Design the holder for the wiping cloth under a robot vacuum; 30,000 a year. The user pulls it off to wash the cloth, and pushes it back on, without tools.

Datum: body centre on the floor, nose −y.
- Chassis underside: flat at z 11, 2.5 mm thick, with two slots 3.4 × 10.6 (long side along y) at (±94, 60).
- Neighbours: the drive wheels' openings begin at x ±103.5, the roller's guard ends at y 30, the main switch begins at y 109.
- Cloth: 3 mm thick, held to the underside by hook tape. It should press 0.2 mm into the floor.

The cloth can carry up to 5 N of the robot's weight and drags with about 3 N, forward and in reverse. It is wet in use.

The cloth fixes the underside at z 2.8 and the chassis fixes the top at z 11. The plate fills that height as an open-topped tray in ABS, which doesn't mind water: a 2 mm floor, 1.8 mm rim and five cross webs that bear on the chassis, so the cloth is pressed evenly.

It is 198 × 62 mm, nearly as wide as the space between the wheels allows, with 10 mm corners.

Two hooks, 10 mm wide, go up through the slots. Each barb catches 0.5 mm behind the slot's edge and is ramped on both sides, so a pull releases it as a push engages it. A hook 1.4 mm thick and 9.4 mm long bends by 0.5 mm with a strain of 1.5 × 1.4 × 0.5 ÷ 9.4² = 1.2%, which ABS stands many times. The slots' ends take the drag.

Small windows beside the hooks let the mould's steel form the barbs from below, without slides. They reach out to the rim: windows that ended 0.3 to 0.4 mm short of it would need a blade that thin and 6.2 mm deep in the mould's upper half, between window and rim, which wouldn't last. The steel from below thus forms the rim's inner face there too, so the windows' outer side leans by 0.1 mm to let it draw out. This leaves the rim 1.7 mm thick beside them.

The model, in build123d:

```python
"""Mop plate."""

import math
from build123d import *

WALL = 2.5
RIB = 2
DRAFT = 0.6
WIPE = 0.2  # how far the mop is drawn into the floor
FLOOR = 11
BASE = FLOOR + WALL  # top of the chassis floor
MOP_X, MOP_Y, CLOTH_T, MOP_HOOK, MOP_RAMP = 99, (42, 104), 3, (94, 60), (BASE - 0.3, BASE + 0.7)
MOP_Z = CLOTH_T - WIPE
CUT = Mode.SUBTRACT
SIDES = (1, -1)
FORWARD = Plane.XZ


def outline(points, radius=0):
    with BuildSketch() as sketch:
        with BuildLine():
            Polyline(*points, close=True)
        make_face()
        if radius:
            fillet(sketch.vertices(), radius)
    return sketch.sketch


def rect(x0, x1, y0, y1, radius=0):
    return outline([(x0, y0), (x1, y0), (x1, y1), (x0, y1)], radius)


def patch(at, width, length, radius=0):
    return rect(at[0] - width / 2, at[0] + width / 2, at[1] - length / 2, at[1] + length / 2, radius)


def merged(*sketches, less=()):
    with BuildSketch() as sketch:
        for shape in sketches:
            add(shape)
        for shape in less:
            add(shape, mode=CUT)
    return sketch.sketch


def prism(sketches, z0, z1, mode=Mode.ADD, lean=DRAFT, plane=Plane.XY):
    """Extrudes one sketch or several from z0 to z1; sides over 3 deep lean in by the draft."""
    way, solids = math.copysign(1, z1 - z0), []
    for face in (f for sketch in (sketches if isinstance(sketches, list) else [sketches]) for f in sketch.faces()):
        with BuildPart() as tool:
            extrude(face, abs(z1 - z0), dir=(0, 0, way))
            if lean and abs(z1 - z0) > 3:
                draft([f for f in tool.faces() if abs(f.normal_at().Z) < 0.5], Plane((0, 0, 0), z_dir=(0, 0, way)), lean)
        solids.append(plane.offset(z0).location * tool.part)
    add(solids, mode=mode)


def mop_windows(top):
    """The steel that forms the hooks' barbs comes up through the plate. It reaches the rim, so that no thin blade has to fit between."""
    x, y = MOP_HOOK
    window = [(x + 1.5, MOP_Z), (x + 3.3, MOP_Z), (x + 3.2, top), (x + 1.5, top)]  # its outer side has draft
    with BuildPart() as tool:
        prism([outline([(s * u, z) for u, z in window]) for s in SIDES], -y - 5.5, -y + 5.5, lean=0, plane=FORWARD)
    return tool.part


plan = lambda inset: rect(inset - MOP_X, MOP_X - inset, MOP_Y[0] + inset, MOP_Y[1] - inset, 10 - inset)
with BuildPart() as plate:
    prism(plan(0), MOP_Z, FLOOR)
    webs = [patch((x, sum(MOP_Y) / 2), 1.4, 80) for x in range(-72, 73, 36)]
    prism(merged(plan(1.8), less=webs), FLOOR, MOP_Z + RIB, CUT)
    for side in SIDES:
        x, y = MOP_HOOK
        # The barb has a ramp on both sides, so the plate pulls off for washing
        hook = [(x + 0.1, MOP_Z + RIB), (x + 1.6, MOP_Z + RIB), (x + 1.5, MOP_RAMP[0]), (x + 2.2, MOP_RAMP[1]), (x + 2.2, BASE + 1.1), (x + 1.1, BASE + 3.2), (x + 0.3, BASE + 3.2)]
        prism(outline([(side * u, z) for u, z in hook]), -y - 5, -y + 5, lean=0, plane=FORWARD)
    add(mop_windows(MOP_RAMP[0]), mode=CUT)

result = plate.part
```
